The front wheel of a tracked pool robot pulls the track, and also passes power from the motor to a brush. Axial distances run outward from the wheel's inner face.

- Bearing: a fixed plastic bush, 29 mm across at 0 and narrowing outward by 0.6° a side. Shoulders stop the hub at -0.2 and 25 mm.
- Motor pinion: 12 teeth, module 2, 20°, 48 mm off the axis. Brush gear: 13 teeth, 47 mm off. Both lie between 0 and 12 mm, inside the wheel.
- Track: its inner face runs at a radius of 67.7 mm, centred at 20 mm. It has two rows of cogs, 3.1 mm high at a pitch of 10.2 mm, staggered by half a pitch. The rows lie 2 to 12.5 mm either side of the middle.
- The track must not walk off in turns.
- A cover starts at 34.5 mm.
- Torque: 3 N·m rated, 6 peak, at 26 rpm.
- Runs flooded, with sand about.
- 60,000 a year.

Both gears lie inside the wheel, so I mould a 60-tooth ring gear into the rim. Acetal suits teeth and bearing alike when wet. At 6 N·m the teeth carry 6 / 0.06 = 100 N. Their tips are cut back to a radius of 58.9 mm, to clear the pinion's flanks.

Outside are two rows of 43 cogs, staggered like the track's. Between them a ridge 3 mm wide runs in the 4 mm gap of the track's cogs and holds it both ways. The ridge is also where the mould parts, so each row has draft away from it.

A 3 mm web joins rim and hub at 13.5 mm, clear of the gears. Eight ribs stiffen it, and four oval windows let water and sand out. The bore is 29.25 mm and tapers with the bush, which keeps 0.25 mm of play along the hub. The hub is 24.5 mm long and so turns freely between its shoulders.

CAD program (FreeCAD, mm):

```python
"""Drive wheel."""

import math

import FreeCAD as App
import Part
from FreeCAD import Vector

X, Z = Vector(1, 0, 0), Vector(0, 0, 1)


def sin(degrees):
    return math.sin(math.radians(degrees))


def cos(degrees):
    return math.cos(math.radians(degrees))


def tan(degrees):
    return math.tan(math.radians(degrees))


WALL = 3
DRAFT = 0.6
WHEEL_Z = 77
TRACK_X = 173
RIB_H = 4.5
BAND = 4.8
COG_H = 3.1
WHEEL_COGS = 43
WHEEL_R = WHEEL_Z - RIB_H - BAND
WHEEL_X, WHEEL_W, HUB_W, HUB_D, WEB_Z = 153, 33, 24.5, 35, 13.5
RIDGE_Z, RIDGE_W = TRACK_X - WHEEL_X, 3  # a ridge on each wheel runs between the rows, and holds the track both ways in a turn
BUSH_D = 29
BUSH_PLAY = 0.25
MODULE = 2
RING_TEETH = 60
BACKLASH = 0.3
RING_TIP_R = 58.9  # cut short, to clear the pinion's flanks
CORNER = 0.002  # the least radius of a round inner corner
RIB_TURN = 11


def rod(z, way, length, d, draft=DRAFT):
    """A boss or core pin round z: d across at height z, narrowing along way (1 up, -1 down)."""
    cone = Part.makeCone(d / 2, d / 2 - length * tan(draft), length, Vector(0, 0, z), Z * way)
    # the seam lies under a rib
    return cone.rotated(Vector(), Z, RIB_TURN if way > 0 else 0)


def pad(point, depth, w, l, draft=DRAFT):
    """A rib: w by l at point, narrowing upwards."""
    d = depth * tan(draft)
    block = Part.makeWedge(-w / 2, 0, -l / 2, -l / 2 + d, -w / 2 + d,
                           w / 2, depth, l / 2, l / 2 - d, w / 2 - d)
    return block.rotated(Vector(), X, 90).translated(point)


def polar(r, angle):
    return Vector(r * cos(angle), r * sin(angle), 0)


def gear_flank(teeth, tip, root, thicker):
    """The lower flank of an involute tooth on +x, 20 degrees: its foot, middle and tip."""
    pitch = MODULE * teeth / 2
    base = pitch * cos(20)
    involute = lambda r: math.tan(math.acos(base / r)) - math.acos(base / r)
    half = lambda r: math.degrees((math.pi * MODULE / 2 + thicker) / 2 / pitch + involute(pitch) - involute(r))
    return [polar(r, -half(r)) for r in (root, (root + tip) / 2, tip)]


def toothed_wire(teeth, flank, inset, z, turn, sharp):
    """The outline of a toothed wheel, drawn in by inset, with sharp or round inner corners."""
    flip = lambda p: Vector(p.x, -p.y, p.z)
    foot, top = flank[0], flank[-1]
    floor = polar(1, -180 / teeth)
    x = top.x - inset
    if len(flank) == 3:
        circle = Part.Circle(*flank)
        centre, r = circle.Center, circle.Radius - inset
        out = (foot - centre).normalize()
        start = foot - out * inset
        middle = [centre + (flank[1] - centre).normalize() * r]
        tip = Vector(x, centre.y - math.sqrt(r ** 2 - (x - centre.x) ** 2), 0)
    else:
        along = (top - foot).normalize()
        out = Vector(along.y, -along.x, 0)
        start = foot - out * inset
        middle = []
        tip = start + along * ((x - start.x) / along.x)
    if sharp:
        start = start + along * (((foot - start).dot(floor) - inset) / along.dot(floor))
        end, side = start, []
    else:
        end = foot - floor * inset
        side = [(end, foot - (floor + out).normalize() * inset, start)]
    side.append((start, *middle, tip))
    before = App.Rotation(Z, -360 / teeth).multVec(flip(end))
    other = [tuple(flip(p) for p in reversed(path)) for path in reversed(side)]
    paths = [(before, end), *side, (tip, flip(tip)), *other]
    tooth = [(Part.Arc if len(path) == 3 else Part.LineSegment)(*path).toShape() for path in paths]
    edges = [edge.rotated(Vector(), Z, turn + 360 * k / teeth) for k in range(teeth) for edge in tooth]
    return Part.Wire(edges).translated(Vector(0, 0, z))


def toothed(teeth, flank, z, height, turn=0, sharp=False):
    """A toothed wheel from z, narrowing along its height."""
    wide = toothed_wire(teeth, flank, 0 if sharp else CORNER, z, turn, sharp)
    narrow = toothed_wire(teeth, flank, abs(height) * tan(DRAFT), z + height, turn, sharp)
    return Part.makeLoft([wide, narrow], True, True)


def circles(part, *heights):
    """The full circles round z at these heights."""
    return [edge for edge in part.Edges
            if isinstance(edge.Curve, Part.Circle) and edge.isClosed()
            and any(abs(edge.Curve.Center.z - z) < 0.01 for z in heights)]


def hub_bore(length):
    return rod(0, 1, length, BUSH_D + BUSH_PLAY)


root, tip, inner = WHEEL_R - COG_H - 0.1, WHEEL_R - 0.1, MODULE * (RING_TEETH / 2 + 1.25)
cog = [polar(root, math.degrees(-2 / root)), polar(tip, math.degrees(-1.2 / tip))]

wheel = Part.makeCylinder(WHEEL_R, RIDGE_W, Vector(0, 0, RIDGE_Z - RIDGE_W / 2))
wheel = wheel.fuse(toothed(WHEEL_COGS, cog, RIDGE_Z - RIDGE_W / 2, -(RIDGE_Z - RIDGE_W / 2), 180, sharp=True))
wheel = wheel.fuse(toothed(WHEEL_COGS, cog, RIDGE_Z + RIDGE_W / 2, WHEEL_W - RIDGE_Z - RIDGE_W / 2, 180 + 180 / WHEEL_COGS))

ring = gear_flank(RING_TEETH, inner, RING_TIP_R, BACKLASH + 0.2)
wheel = wheel.cut(toothed(RING_TEETH, ring, 0, WEB_Z))
wheel = wheel.cut(rod(WEB_Z + WALL, 1, WHEEL_W, 2 * inner - 1.2, -DRAFT))
wheel = wheel.fuse(rod(WEB_Z, -1, WEB_Z, HUB_D + 0.4))
wheel = wheel.fuse(rod(WEB_Z + WALL, 1, HUB_W - WEB_Z - WALL, HUB_D))
wheel = wheel.makeFillet(WALL / 2, circles(wheel, WEB_Z, WEB_Z + WALL))

rib = pad(Vector(39, 0, WEB_Z + 1), 8, 48, 2)
wheel = wheel.fuse([rib.rotated(Vector(), Z, 90 * k + a) for k in range(4) for a in (-RIB_TURN, RIB_TURN)])

ellipse = Part.Ellipse(Vector(0, 42, WEB_Z), 19, 14).toShape()
window = Part.Face(Part.Wire([ellipse])).extrude(Z * WALL)
for k in range(4):
    wheel = wheel.cut(window.rotated(Vector(), Z, 45 + 90 * k))
wheel = wheel.cut(hub_bore(HUB_W))

result = wheel
Part.show(result)
```
